Upper skin for the right wing of a two-metre drone. Distances are from the centreline and aft of the nose.

The wing starts 185 mm out, with its leading edge 221 aft, a 431 mm chord and 55 mm thickness. It ends 880 out, with its leading edge 698 aft, 277 mm chord and 28 mm thickness. A lower skin meets this one along the leading and trailing edges. Behind the leading edge, printed PA12 strips are glued 9 mm onto each skin. ASA ribs, webs and stringers are glued beneath, and leave free strips 55 mm wide on the inner wing.

A flush oval cover, 60 × 24 mm, sits 241 out and 410 aft. The spar line starts 185 out, 379 aft, and sweeps back 31°. A control flap fills everything more than 103 mm behind it, from 378 to 857 mm along it.

At 4 g the wing lifts 83 N. The paint is dark and the sun strong. Volume is 120 a year, with no laminating and no hard moulds.

At this size and volume, one sheet over a simple form beats printed sections with joints between them. I form the skin from 0.8 mm ASA, which ends about 0.75 mm thick. The ribs are ASA as well, so skin and frame grow together under dark paint.

The skin needs no stiffeners of its own, because the stringers hold it in 55 mm strips when lift puts the upper side in compression.

At the leading edge the surface rises steeply, so the trimmed edge stands upright and butts against the lower skin. The strips behind carry that joint, because a butt 0.75 mm wide is too weak alone. At the trailing edge the inside slopes out to the joint's middle line, which gives the two skins a glue face.

The cover's opening is 60.8 × 24.8 mm, for a 0.4 mm seam. The flap's bay is cut straight out through the trailing edge. Its front edge ends level with the rear face of the web beneath, so that web's full thickness is glued.

CAD program (build123d, mm):

```python
"""Right upper skin."""

import functools
import math
from bisect import bisect
from build123d import *

SECTIONS = [
    (0, -11, 95, 858, 91, 124, -3, 0.68, 11, 195, 0),
    (20, -1, 95, 848, 91, 121, -3, 0.68, 11, 135, 0),
    (40, 31, 95, 821, 91, 113, -2, 0.68, 10, 25, 0),
    (60, 79, 95, 790, 91, 103, -1, 0.68, 7, 0, 0),
    (80, 124, 95, 756, 90, 90, 2, 0.68, 2, 0, 0),
    (105, 161, 95, 712, 90, 76, 4, 0.68, 0, 0, 0),
    (140, 190, 97, 671, 90, 63, 7, 0.68, 0, 0, 0),
    (185, 221, 99, 652, 90, 55, 9, 0.68, 0, 0, 0),
    (235, 255, 101, 649, 91, 49, 9, 0.68, 0, 0, 0),
    (280, 286, 103, 657, 93, 45, 8, 0.65, 0, 0, 0),
    (340, 327, 105, 681, 96, 42, 7, 0.58, 0, 0, 0),
    (400, 368, 107, 713, 99.5, 40, 6, 0.52, 0, 0, 0),
    (460, 409, 109, 746, 103, 38.5, 5.5, 0.5, 0, 0, 0),
    (640, 533, 115.5, 845, 113, 34, 5, 0.5, 0, 0, 0),
    (820, 657, 122, 944, 123, 29.5, 4.5, 0.5, 0, 0, 0),
    (880, 698, 124.5, 975, 126.5, 28, 4, 0.5, 0, 0, 0),
    (916, 719, 132.5, 985, 134.5, 26, 3.5, 0.5, 0, 0, 18),
    (948, 737, 152, 987, 153, 22, 3, 0.5, 0, 0, 40),
    (976, 774, 179, 989, 179, 17, 2, 0.5, 0, 0, 52),
    (993, 838, 201, 995, 200, 11, 1, 0.5, 0, 0, 58),
    (999, 893, 211, 1001, 210, 7, 0.5, 0.5, 0, 0, 60),
    (1001, 945, 215, 1003, 214, 3, 0, 0.5, 0, 0, 60),
]  # reflex and wash-out trim the wing with level elevons at 18 m/s
ROOT_X = 185
WINGLET_X = 880
TRAILING_EDGE = 1.7  # two skins thick
WING_WALL = 0.75
FULL_NOSE = 7  # the thin sections' noses rise more steeply, for a trimmed edge stands upright
SEAM = 0.4  # gap round covers
SPAR_ROOT, SPAR_SWEEP, SPAR_RISE = (ROOT_X, 379, 104), 31, 1.6
OVAL, OVAL_LENGTH, OVAL_WIDTH = (241, 410), 60, 24
ELEVON_START = 380
ELEVON_LENGTH = 475
ELEVON_AFT = 106
ELEVON_GAP = 2
HINGE_SUNK = 2.5
HINGE_WEB = 2.6
UP = Vector(0, 0, 1)
ROWS = [(-r[0], *r[1:]) for r in SECTIONS[3:0:-1]] + SECTIONS
STATIONS = [r[0] for r in ROWS if r[0] <= WINGLET_X]
for inner, outer in zip(ROWS[len(STATIONS) - 1:], ROWS[len(STATIONS):]):
    STATIONS.append(STATIONS[-1] + math.hypot(outer[0] - inner[0], outer[2] - inner[2], (outer[1] - inner[1]) / 4))


@functools.cache
def faired(station):
    """The section's sizes at a station, on a fair curve through the rows. Up to the winglet, the station is x."""
    def slope(i):
        a, b = max(i - 1, 0), min(i + 1, len(ROWS) - 1)
        if i in (a, b):
            return [(q - p) / (STATIONS[b] - STATIONS[a]) for p, q in zip(ROWS[a], ROWS[b])]
        h, g = STATIONS[i] - STATIONS[a], STATIONS[b] - STATIONS[i]
        return [((q - p) / h * g + (r - q) / g * h) / (h + g) * (p != q != r) for p, q, r in zip(ROWS[a], ROWS[i], ROWS[b])]

    k = min(bisect(STATIONS, abs(station)) - 1, len(ROWS) - 2)
    step = STATIONS[k + 1] - STATIONS[k]
    t = (abs(station) - STATIONS[k]) / step
    x, *rest = [(1 + 2 * t) * (1 - t) ** 2 * a + t * (1 - t) ** 2 * step * p + t * t * (3 - 2 * t) * b + t * t * (t - 1) * step * q
                for a, b, p, q in zip(ROWS[k], ROWS[k + 1], slope(k), slope(k + 1))]
    return (station if abs(station) <= WINGLET_X else x, *rest)


def half_thickness(t):
    """The NACA four-digit thickness form, for a thickness of 1."""
    return 5 * (0.2969 * t ** 0.5 - 0.126 * t - 0.3516 * t ** 2 + 0.2843 * t ** 3 - 0.1036 * t ** 4)


def aerofoil(row, turn):
    """A point of a section; turn runs from -pi (trailing edge, below) through 0 (leading edge) to pi."""
    x, y0, z0, y1, z1, thickness, camber, reflex, hump, tail, cant = row
    t = (1 - math.cos(turn)) / 2
    half = thickness * half_thickness(t) + TRAILING_EDGE / 2 * t + tail * t ** 20 * (1 - t) ** 0.5
    reflexed = camber * 11.5 * t * (1 - t) * (reflex - t)
    deck = hump * 46 * t ** 2 * (1 - t) ** 4 * (turn > 0)
    up = (z1 - z0) * t + reflexed + deck + math.copysign(half, turn)
    return Vector(x - up * math.sin(math.radians(cant)), y0 + (y1 - y0) * t, z0 + up * math.cos(math.radians(cant)))


def heights(x, y):
    """z of the lower and the upper surface at a place of the plan."""
    row = faired(x)
    turn = math.acos(max(-1, min(1, 1 - 2 * (y - row[1]) / (row[3] - row[1]))))
    return aerofoil(row, -turn).Z, aerofoil(row, turn).Z


def skin_point(x, turn, depth):
    """A point that lies depth under the surface, in the plane of its section."""
    spanwise = aerofoil(faired(x + 0.5), turn) - aerofoil(faired(x - 0.5), turn)
    normal = spanwise.cross(aerofoil(faired(x), turn + 0.002) - aerofoil(faired(x), turn - 0.002)).normalized()
    cant = math.radians(faired(x)[-1])
    outboard = Vector(math.cos(cant), 0, math.sin(cant))
    lean = normal.dot(outboard)
    return aerofoil(faired(x), turn) - (normal - outboard * lean) * (depth / (1 - lean ** 2))


def curve(points):
    return Edge.make_spline(points, parameters=list(range(len(points))))


def room_end(x, depth, height, inside, outside):
    """The turn, between two others, at which the room inside a wall of that depth has that height."""
    for _ in range(14):
        turn = (inside + outside) / 2
        inside, outside = (turn, outside) if skin_point(x, turn, depth).Z - skin_point(x, -turn, depth).Z > height else (inside, turn)
    return turn


@functools.cache
def inner_points(x, depth, height):
    """The room inside a wall of that depth, from the trailing edge below to the one above. It ends where it has that height."""
    last = room_end(x, depth, height, 2, math.pi - 0.12)
    return [skin_point(x, last * k / 18, depth) for k in range(-18, 19)]


WING_STATIONS = [ROOT_X, 190, 200, 215, 235, 255, 280, 310, 340, 370, *range(400, 801, 40), 830, 855, 872, WINGLET_X]


def skin_lining(x, side, wall):
    """The inside of the upper (1) or lower (-1) skin from its leading edge aft, and the middle of the trailing edge."""
    return inner_points(x, wall, 0.2)[18::side], Vector(x, *faired(x)[3:5])


def half_skin(stations, side, wall):
    """The upper or lower skin; the two meet along the leading and trailing edges."""
    sections = []
    for x in stations:
        outer, (inner, tail) = [aerofoil(faired(x), side * math.pi * k / 18) for k in range(19)], skin_lining(x, side, wall)
        nose = UP * side * max(abs((outer[1] - outer[0]).Z), FULL_NOSE)
        outside = Edge.make_spline(outer, [nose, (outer[-1] - outer[-2]) / 5], parameters=list(range(19)), scale=False)
        sections.append(Wire([outside, Edge.make_line(outer[-1], tail), Edge.make_line(tail, inner[-1]), curve(inner[::-1]), Edge.make_line(inner[0], outer[0])]))
    return Solid.make_loft(sections)


def spot(x, y, z, way=UP):
    """Axes at a point, their z pointing that way."""
    return Plane((x, y, z), x_dir=(1, 0, 0), z_dir=way)


def on(plane, x=0, y=0, z=0):
    """The same axes, shifted along themselves."""
    return Plane(plane.from_local_coords((x, y, z)), x_dir=plane.x_dir, z_dir=plane.z_dir)


def hinge_point(x):
    p = WING.from_local_coords((x, ELEVON_AFT, 0))
    return Vector(p.X, p.Y, heights(p.X, p.Y)[1] - HINGE_SUNK)


WING = Plane(Pos(SPAR_ROOT) * Rot(Z=SPAR_SWEEP) * Rot(Y=-SPAR_RISE))
PLAN = Plane(Pos(*SPAR_ROOT[:2]) * Rot(Z=SPAR_SWEEP))  # the same, laid on the floor
HINGE_WAY = (hinge_point(ELEVON_START + ELEVON_LENGTH) - hinge_point(ELEVON_START)).normalized()
HINGE = Plane(hinge_point(ELEVON_START), x_dir=HINGE_WAY, z_dir=HINGE_WAY.cross(WING.y_dir))
BAY = [round(PLAN.to_local_coords(HINGE.from_local_coords((x, 0, 0))).X, 1) for x in (-ELEVON_GAP, ELEVON_LENGTH + ELEVON_GAP)]
BAY_FRONT = ELEVON_AFT - HINGE_WEB
OVAL_SEAT = spot(*OVAL, round(heights(*OVAL)[1]) - 7)


def block(plane, xs, ys, zs):
    return Solid.make_box(xs[1] - xs[0], ys[1] - ys[0], zs[1] - zs[0], on(plane, xs[0], ys[0], zs[0]))


def prism(outline, bottom=0, top=200):
    """The upright room over an outline of the plan."""
    with BuildPart() as room:
        with BuildSketch(Plane.XY.offset(bottom)):
            add(outline)
        extrude(amount=top - bottom)
    return room.part


def slot(x, y, length, width):
    """A lengthwise slot in the plan."""
    with BuildSketch() as outline, Locations((x, y)):
        SlotOverall(length, width, rotation=90)
    return outline.sketch


def oval_room(grow, bottom=0):
    return prism(slot(*OVAL, OVAL_LENGTH + 2 * grow, OVAL_WIDTH + 2 * grow), OVAL_SEAT.origin.Z + bottom)


def wing_half(side, openings):
    with BuildPart() as skin:
        add(half_skin(WING_STATIONS, side, WING_WALL))
        add([block(PLAN, BAY, (BAY_FRONT, 250), (0, 200)), *openings], mode=Mode.SUBTRACT)
    return skin.part


@functools.cache
def make_left_upper_skin():
    return wing_half(1, [oval_room(SEAM)])


shape = make_left_upper_skin()

with BuildPart() as piece:
    add(shape)
    mirror(about=Plane.YZ, mode=Mode.REPLACE)

result = piece.part
```
